- Carries 50 A from a dock's sprung contacts to a cable; one for plus and one for minus, 6,000 a year.
- Datum: the surface of the plastic tongue it lies on, and the back plane of the plastic socket, mm.
- Sprung contacts wipe an area 60 wide, from 3 to 23 in front of the back plane. The contact face is 1.5 above the tongue.
- Plastic rails, 64 apart at mid-width, hold 2 of each side edge.
- Cable: 10 mm² with an M5 ring terminal, behind the back plane, 21 to one side and 11 above the tongue's surface.
- The second strip lies on the tongue's other face, turned half a turn about the docking direction.
- The socket is moulded round it.
- Dusty air, thousands of dockings.

Copper keeps the joint cool, and nickel plating keeps the wiped face from tarnishing. The strip is laser cut from 1.5 mm sheet, and its single bend has an inside radius of 1.5 mm.

The blade is 64 mm wide, so 2 mm at each edge lies under the rails and 60 mm stays open to the dock. The tab is 18 mm wide and stands 17 mm high. Beside its 5.5 mm screw hole, 12.5 x 1.5 = 19 mm² of copper remains, nearly twice the section of the cable, so the strip isn't the hot spot.

The tab sits to one side. A half turn therefore brings the second strip's terminal to the opposite corner, well apart from the first, and one shape serves both poles.

The model, in CadQuery:

```python
"""Contact strip."""

import cadquery as cq

CLEAR = {3: 3.4, 4: 4.5, 5: 5.5, 6: 6.6}  # ISO 273, medium
TONGUE_T = 3
CONTACT_W, CONTACT_L, CONTACT_T, CONTACT_TAB_W, CONTACT_TAB_H, CONTACT_ROOT = 64, 23, 1.5, 18, 17, 2
STUD_X = 21
STUD_Z = 12.5


def bent_tab(thickness):
    """The bent tab; its bend has one thickness as its inside radius."""
    return (
        cq.Workplane("YZ", origin=(-STUD_X, 0, 0))
        .moveTo(-CONTACT_L / 2, 0)
        .lineTo(-thickness, 0)
        .tangentArcPoint((thickness, 2 * thickness), relative=False)
        .lineTo(thickness, CONTACT_TAB_H)
        .lineTo(0, CONTACT_TAB_H)
        .lineTo(0, 2 * thickness)
        .tangentArcPoint((-thickness, thickness), relative=False)
        .lineTo(-CONTACT_L / 2, thickness)
        .close()
        .extrude(CONTACT_TAB_W / 2, both=True)
    )


strip = (
    cq.Workplane("XY", origin=(0, -(CONTACT_L + CONTACT_ROOT) / 2, 0))
    .rect(CONTACT_W, CONTACT_L - CONTACT_ROOT)
    .extrude(CONTACT_T)
    .edges("|Z")
    .fillet(1.5)
    .union(bent_tab(CONTACT_T))
)
stud_hole = (
    cq.Workplane("XZ", origin=(-STUD_X, 0, STUD_Z - TONGUE_T / 2))
    .circle(CLEAR[5] / 2)
    .extrude(2 * CONTACT_T, both=True)
)

result = strip.cut(stud_hole)
```
